The stator core of a servo motor is a stack 60 long, and this is its sheet. The core has twelve teeth and faces an eight-pole rotor that measures 76.6 over its band; the gap field is 0.85 T, at up to 200 Hz.

The core is held only by an aluminium housing, bore 122 ±0.02, shrunk on it. It must grip at 24.9 N m and stay tight at 110 °C.

Each tooth takes a coil that needs 12.6 along the tooth, plus 0.25 of insulation at each end. The winding needle is 2.4 wide and enters from the bore. Take one tooth at 0°. Three insulator pegs, 2.7 across, enter at radius 57.3, at 60°, 180° and 300°. Screw tips reach in over the slot at -15°: M3 to 60.3 along its middle line at 10.3 either side, and M4 to 60.8 at 2.1 from it, away from the 0° tooth.

Motors a year: 20,000.

At 2.4 million sheets a year this is a progressive-die stamping, in coated M400-50A strip of 0.5, so 120 make the stack.

The bore is 78, which leaves 0.7 to the rotor's band. A tooth gathers flux over 20.4 of bore, so at 11 wide it runs at 0.85 x 20.4 / 11 = 1.6 T. The yoke carries half of that flux and is 5.7 behind the slots, about 1.5 T. Both are near the useful limit of this steel; under one rim notch only 4.8 is left, at about 1.8 T over a few millimetres.

The slot runs from radius 41.2 to 54.4, which is 13.2 for the coil and its insulation. The mouth is 3.2, giving the needle 0.4 a side.

The rim is 122.18, blanked to +0.08/-0.03, so the housing is at least 0.13 tight. Heating takes 0.126 of it by 110 °C, so the loosest fit has to be tested hot. Three small notches in the rim clear the screw tips; they also clock the stack. The 3 mm peg holes lie behind teeth.

The part in CadQuery (millimetres):

```python
"""Stator lamination."""

import math
import cadquery as cq

STATOR_BORE = 122  # JS7
PEDESTAL_SCREWS = (10.3, (-7.5, 5.2))  # the M3 screws: each side of the slot's middle line; their places along the motor are not used here
EARTH_AT = (-2.1, -9.2)  # the M4 screw: only the first value, its distance from the same line, is used here, with its sign turned
SHEET = 0.5
SHRINK_FIT = 0.18  # the housing goes on at 220 C; it grows 0.0014 a kelvin more than the core, so 0.05 is left at 110 C
STATOR_D = STATOR_BORE + SHRINK_FIT
CORE_NOTCHES = ((-EARTH_AT[0], 5, 60.2), (-PEDESTAL_SCREWS[0], 4, 59.5), (PEDESTAL_SCREWS[0], 4, 59.5))
AIR_BORE = 78
TEETH = 12
TOOTH_STEP = 360 / TEETH
FIRST_TOOTH = 90 + TOOTH_STEP / 2
TOOTH_W = 11
SHOE_BACK = 41.2
SLOT_FLOOR = 54.4
SLOT_BACK = 55.4  # across the slot's middle, where the yoke is thinnest
SLOT_MOUTH = 3.2  # the winder's needle is 2.4 wide, and the lane between two coils is as wide as the mouth
SLOT_CORNER = 0.5
PEG_R = 57.3
PEG = (3, 3)


def tan(degrees):
    return math.tan(math.radians(degrees))


def turn(point, degrees):
    """The point turned about the axis."""
    c, s = math.cos(math.radians(degrees)), math.sin(math.radians(degrees))
    return (point[0] * c - point[1] * s, point[0] * s + point[1] * c)


def ring_of(point, count, first=0):
    return [turn(point, first + k * 360 / count) for k in range(count)]


PEGS = ring_of((PEG_R, 0), 3, 60)


def slot_wall(inset, toe):
    """Corners of one slot's wall, from under one tooth shoe round to the next."""
    floor, side, shoe = SLOT_FLOOR - inset, TOOTH_W / 2 + inset, SHOE_BACK + inset
    knee = (SLOT_BACK - inset - floor * math.cos(math.pi / TEETH)) / math.sin(math.pi / TEETH)
    half = [(shoe, toe), (shoe, side), (floor, side), (floor, knee)]
    return [*half, *[turn((u, -v), TOOTH_STEP) for u, v in reversed(half)]]


def slot_outline():
    """One slot with its mouth, which runs on into the bore."""
    mouth = lambda u: (u, u * tan(TOOTH_STEP / 2) - SLOT_MOUTH / 2 / math.cos(math.pi / TEETH))
    inner = mouth(AIR_BORE / 2 - 3)
    points = [inner, *slot_wall(0, mouth(SHOE_BACK)[1]), turn((inner[0], -inner[1]), TOOTH_STEP)]
    return cq.Sketch().polygon([*points, inner]).vertices().fillet(SLOT_CORNER).reset()


def core_notch(x, width, floor):
    """Upright in the motor, so turned back by the first tooth's angle."""
    return (
        cq.Workplane("XY")
        .center(x, floor + 1.6 / 2)
        .rect(width, 1.6)
        .extrude(SHEET)
        .edges("|Z")
        .fillet(0.3)
        .rotate((0, 0, 0), (0, 0, 1), -FIRST_TOOTH)
    )


lamination = (
    cq.Workplane("XY")
    .circle(STATOR_D / 2)
    .circle(AIR_BORE / 2)
    .pushPoints(PEGS)
    .circle(PEG[0] / 2)
    .extrude(SHEET)
)

slot = cq.Workplane("XY").placeSketch(slot_outline()).extrude(SHEET)
for k in range(TEETH):
    lamination = lamination.cut(slot.rotate((0, 0, 0), (0, 0, 1), k * TOOTH_STEP))

for notch in CORE_NOTCHES:
    lamination = lamination.cut(core_notch(*notch))

result = lamination
```
